- Stiffens a sealed cabinet door from behind. The door is a tray of 2 mm steel sheet, 630 x 1,400 mm, held by a pivot at each end of its right edge and by one latch at the left. Origin: middle of the door's front; x right, y up.
- A foam ring on the door's back pushes it outward with about 14 kPa x 14 mm x 3.87 m = 760 N. It should keep its 2.5 mm of squeeze all round. The ring's inner edges are at x = ±284 and y = ±669.
- Latch: 20 mm barrel at (-272, 54); its cam turns 28 mm behind the front.
- A 6 mm tab for the door's stay stands out from the door's back, x = 136 to 256, its underside at y = 659.2. The stay pulls on it when the door stops.
- An M6 earth stud is needed at (240, 50), facing back.
- Two a cabinet, 120 a year.

Between its two pivots the thin door would bow and let go of the foam. I close it into a box with a second skin: a tray of 525 x 1,318 mm, 20 mm deep, welded to the door by its rim.

The two 2 mm skins then lie 20 mm apart, which gives about 525 × 2 × 10² × 2 = 210,000 mm⁴. Even with all 760 N spread between the pivots, the bow is 5 × 760 × 1,400³ / (384 × 210,000 × 210,000) = 0.6 mm, well inside the 2.5 mm of squeeze.

The top flange lies right under the stay's tab, so the tab can be welded to both skins and its pull doesn't bend the front one alone. The left edge stops at x = -245, 17 mm from the latch's barrel, and the right one 4 mm short of the foam. The back stays 6 mm clear of the latch's cam.

It is cut and folded from DC01, the door's own steel, and coated with it; the earth stud is masked.

Welded shut all round, the box would hold its air, which would gain about 0.6 bar in a coating oven at 200 °C and bulge both skins. So the bottom flange has two 8 mm holes, 30 mm from the tray's sides and midway between the skins; they also let the wash run out. They open inside the foam ring, so the cabinet stays sealed.

CAD program (CadQuery, mm):

```python
"""Inset liner.

Origin: middle of the tray's outer face, which lies at x = 17.5, y = 0 on the door, 22 behind its front; x right, y up, z toward the door.
"""

import cadquery as cq

BODY_H = 1800
BASE_H = 75
MID_Z = BASE_H + BODY_H / 2
SHEET, BEND_R = 2, 2
INSET = (630, 1400)
TUB_LAP = 23
TUB = (INSET[0] - 2 * TUB_LAP, INSET[1] - 2 * TUB_LAP)
LINER_D = 20
INSET_LINER_X = (-245, 280)
VENT_D, VENT_IN = 8, 30  # holes in the bottom flange, for the oven's hot air and the wash; in from the tray's sides
TAB = (24, 60, 6)
SHOULDER_L = 3.8
INSET_STAY_Z = MID_Z + TUB[1] / 2 - SHEET - TAB[2] - SHOULDER_L


def folded(across, along, depth):
    """A sheet channel along y with its outer face on z = 0 and bends of inside radius BEND_R."""
    inner = (
        cq.Workplane("XY", origin=(0, 0, SHEET))
        .rect(across - 2 * SHEET, along)
        .extrude(depth - SHEET)
        .edges("|Y and <Z")
        .fillet(BEND_R)
    )
    return (
        cq.Workplane("XY")
        .rect(across, along)
        .extrude(depth)
        .edges("|Y and <Z")
        .fillet(BEND_R + SHEET)
        .cut(inner)
    )


def pan(size, depth):
    """A tray with its outer face on z = 0 and four flanges to z = depth; the upright flanges lap the level ones."""
    # the corners are welded shut and dressed before coating; they are drawn as folded
    (w, h), bend = size, SHEET + BEND_R
    upright = (
        cq.Workplane("XY", origin=(0, 0, bend))
        .pushPoints([(i * (w - SHEET) / 2, 0) for i in (-1, 1)])
        .rect(SHEET, h)
        .extrude(depth - bend)
    )
    level = (
        cq.Workplane("XY", origin=(0, 0, bend))
        .pushPoints([(0, j * (h - SHEET) / 2) for j in (-1, 1)])
        .rect(w - 2 * SHEET - 1, SHEET)
        .extrude(depth - bend)
    )
    return (
        folded(w, h - 2 * bend, depth)
        .union(folded(h, w - 2 * bend, depth).rotate((0, 0, 0), (0, 0, 1), 90))
        .union(upright)
        .union(level)
    )


span = INSET_LINER_X
top = INSET_STAY_Z - MID_Z

size = (span[1] - span[0], 2 * (top - TAB[2]))
vents = (
    cq.Workplane("XZ", origin=(0, 0, (SHEET + LINER_D) / 2))
    .pushPoints([(i * (size[0] / 2 - VENT_IN), 0) for i in (-1, 1)])
    .circle(VENT_D / 2)
    .extrude(size[1])  # toward -y, so through the bottom flange alone
)

result = pan(size, LINER_D).cut(vents)
```
